Two AA cells in series power a small car. This tray holds them on top of its circuit board. Datum: centre of the tray's underside.

- Cells: up to 14.5 mm across and 50.5 mm long, side by side, facing opposite ways. They go in and out by hand and stay in when the car is lifted and tipped.
- Contacts: fixed at each end on the cells' axes by 3 mm tubular eyelets. A link wire sets the axes 14.8 mm apart. With x across the cells, y along them and z up, the plus contacts are at +x, -y and at -x, +y.
- Beside the longest cell, the contacts need 4.5 mm of length.
- Springs push with up to 7 N per cell.
- Below: a double-sided foam pad, 30 x 41 mm, is the only fixing. The board under it has two 2.5 mm holes, one below the middle of each cell, and the tray's floor has the same two.
- Room: 36 mm across the cells, 66 mm along them and 25 mm high.
- 50,000 a year.

The tape is the only fixing, so I choose ABS, which it grips well, and keep the underside flat.

The length follows from 50.5 + 4.5 = 55 mm inside. With 1.5 mm end walls the tray is 58 mm long. The walls stand against the springs' 7 N and carry 3.1 mm holes for the eyelets.

Side walls stop at 7.5 mm, so fingers can reach the cells. Four curved lips rise above them to 14 mm and lean in by 2.3 mm over the cells. They bend outward as a cell is pressed in. A 14.5 mm cell is caught by 1.3 mm, a 14 mm one by 0.2 mm, and one under about 13.9 mm not at all: only the springs keep that one in. With 5 N on both its ends and a friction of 0.2 they hold 2 x 5 x 0.2 = 2 N, against a cell's weight of 0.25 N.

The lips' undersides would lock the tray in its mould. Windows through the floor below them let posts form that surface, so only the end walls, with their holes, need slides.

A low keel separates the cells. Round dimples mark the plus ends.

CAD program (CadQuery, mm):

```python
"""Holder."""

from math import acos, cos, hypot, radians, sin, sqrt, tan
import cadquery as cq

SIDES = (-1, 1)
DRAFT, FINE_DRAFT = 1, 0.6
HOLDER_L = 58
HOLDER_W = 32
HOLDER_H = 14
END_WALL, END_R, FLOOR_T, SIDE_H, KEEL_H, KEEL_T = 1.5, 4.5, 1.1, 7.5, 3.5, 1.3
CELL_R, CELL_X = 7.3, 7.4
CELL_Z = FLOOR_T + CELL_R
LIP_FROM, LIP_TO, LIP_TIP, LIP_REACH = 8, 21.5, 13, 12.5
LIP_FOOT = CELL_X + CELL_R + 0.1
LIP_R = hypot(LIP_FOOT - LIP_REACH, LIP_TIP - CELL_Z) ** 2 / (2 * (LIP_FOOT - LIP_REACH))
LIP_CORNER_R, LIP_BLEND_R = 2, 1.5
FLOOR_HOLE, LEAD_WAY_AT, LEAD_WAY_D = 2.5, (3.3, 3.8), 2.2
EYELET_D = 3


def lip_arc_middle(r):
    """The middle of a lip's arc of radius r, between the cell's axis height and the lip's reach."""
    centre = LIP_FOOT - LIP_R
    angle = acos((LIP_REACH - centre) / r) / 2
    return centre + r * cos(angle), CELL_Z + r * sin(angle)


def lip_cores():
    """The room under the four lips, open through the floor."""
    return (
        cq.Workplane("XZ", origin=(0, LIP_FROM, 0))
        .moveTo(LIP_FOOT, CELL_Z)
        .threePointArc(lip_arc_middle(LIP_R), (LIP_REACH, LIP_TIP))
        .lineTo(LIP_REACH - 0.7, 0)
        .lineTo(LIP_FOOT + 0.1, 0)
        .close()
        .extrude(LIP_FROM - LIP_TO)
        .mirror("YZ", union=True)
        .mirror("XZ", union=True)
    )


def end_wall(z):
    """The end wall's thickness at a height."""
    return END_WALL + (CELL_Z - z) * tan(radians(FINE_DRAFT))


def trough_room():
    """Two troughs with a keel between them, open above the side walls."""
    wall = CELL_X + CELL_R
    troughs = (
        cq.Workplane("XZ")
        .polyline([(KEEL_T / 2, FLOOR_T), (wall, FLOOR_T), (wall + 0.06, SIDE_H), (HOLDER_W, SIDE_H), (HOLDER_W, 2 * HOLDER_H),
                   (0, 2 * HOLDER_H), (0, KEEL_H), (KEEL_T / 2 - 0.1, KEEL_H)])
        .close()
        .extrude(HOLDER_L / 2, both=True)
        .edges("|Y and <Z").edges(">X").fillet(2)
        .edges("|Y and <Z").edges("<X").fillet(1.5)
        .mirror("YZ", union=True)
    )
    foot, head = (HOLDER_L / 2 - end_wall(z) for z in (0, 2 * HOLDER_H))
    between_ends = (
        cq.Workplane("YZ")
        .polyline([(-foot, 0), (foot, 0), (head, 2 * HOLDER_H), (-head, 2 * HOLDER_H)])
        .close()
        .extrude(HOLDER_W, both=True)
    )
    return troughs.intersect(between_ends)


lean = tan(radians(DRAFT))
inside, half_w = HOLDER_L / 2 - END_WALL, HOLDER_W / 2
back, centre = half_w - CELL_Z * lean, LIP_FOOT - LIP_R
back_r = back - centre

# round shoulders, and feet that blend into the side wall
near, far = LIP_FROM - 2, LIP_TO + 2
face = (
    cq.Workplane("YZ")
    .polyline([(near, 0), (far, 0), (far, SIDE_H), (LIP_TO - 0.2, SIDE_H), (LIP_TO - 0.9, HOLDER_H),
               (LIP_FROM + 0.9, HOLDER_H), (LIP_FROM + 0.2, SIDE_H), (near, SIDE_H)])
    .close()
    .extrude(HOLDER_W)
    .edges("|X")
    .edges(cq.selectors.BoxSelector((-1, near + 1, SIDE_H - 1), (HOLDER_W + 1, far - 1, SIDE_H + 1)))
    .fillet(LIP_BLEND_R)
    .edges("|X and >Z")
    .fillet(LIP_CORNER_R)
)
lip = (
    cq.Workplane("XZ")
    .moveTo(LIP_FOOT + 0.01, SIDE_H)
    .lineTo(half_w - SIDE_H * lean, SIDE_H)
    .lineTo(back, CELL_Z)
    .threePointArc(lip_arc_middle(back_r), (LIP_REACH, CELL_Z + sqrt(back_r**2 - (LIP_REACH - centre) ** 2)))
    .lineTo(LIP_REACH, LIP_TIP)
    .threePointArc(lip_arc_middle(LIP_R), (LIP_FOOT, CELL_Z))
    .close()
    .extrude(-HOLDER_L / 2)
    .intersect(face)
    .mirror("YZ", union=True)
    .mirror("XZ", union=True)
)

top = half_w - HOLDER_H * lean
holder = (
    cq.Workplane("XZ")
    .polyline([(-half_w, 0), (half_w, 0), (top, HOLDER_H), (-top, HOLDER_H)])
    .close()
    .extrude(HOLDER_L / 2, both=True)
    .edges("|Y and >Z")
    .fillet(END_R)
    .faces("<Y or >Y")
    .edges("not <Z")
    .fillet(0.5)
    .cut(trough_room())
    .union(lip)
    .cut(lip_cores())  # windows under the lips
)

floor_holes = (
    cq.Workplane("XY")
    .pushPoints([(side * CELL_X, 0) for side in SIDES])
    .circle(FLOOR_HOLE / 2)
    .extrude(FLOOR_T)
)
# a window under each contact, and a round dimple at each plus end
windows = cq.Workplane("XY").rarray(2 * CELL_X, 2 * inside - 3.2, 2, 2).rect(6, 2.8).extrude(KEEL_H)
dimples = (
    cq.Workplane("XY", origin=(0, 0, FLOOR_T - 0.15))
    .pushPoints([(side * CELL_X, -side * 20) for side in SIDES])
    .circle(5 / 2)
    .extrude(KEEL_H - FLOOR_T + 0.15)
)
eyelets = (
    cq.Workplane("XZ")
    .pushPoints([(side * CELL_X, CELL_Z) for side in SIDES])
    .circle(EYELET_D / 2 + 0.05)
    .extrude(HOLDER_L / 2, both=True)
)
lead_ways = (
    cq.Workplane("XZ")
    .pushPoints([(side * LEAD_WAY_AT[0], LEAD_WAY_AT[1]) for side in SIDES])
    .circle(LEAD_WAY_D / 2)
    .extrude(HOLDER_L / 2, both=True)
)

result = holder.cut(floor_holes).cut(windows).cut(dimples).cut(eyelets).cut(lead_ways)
```
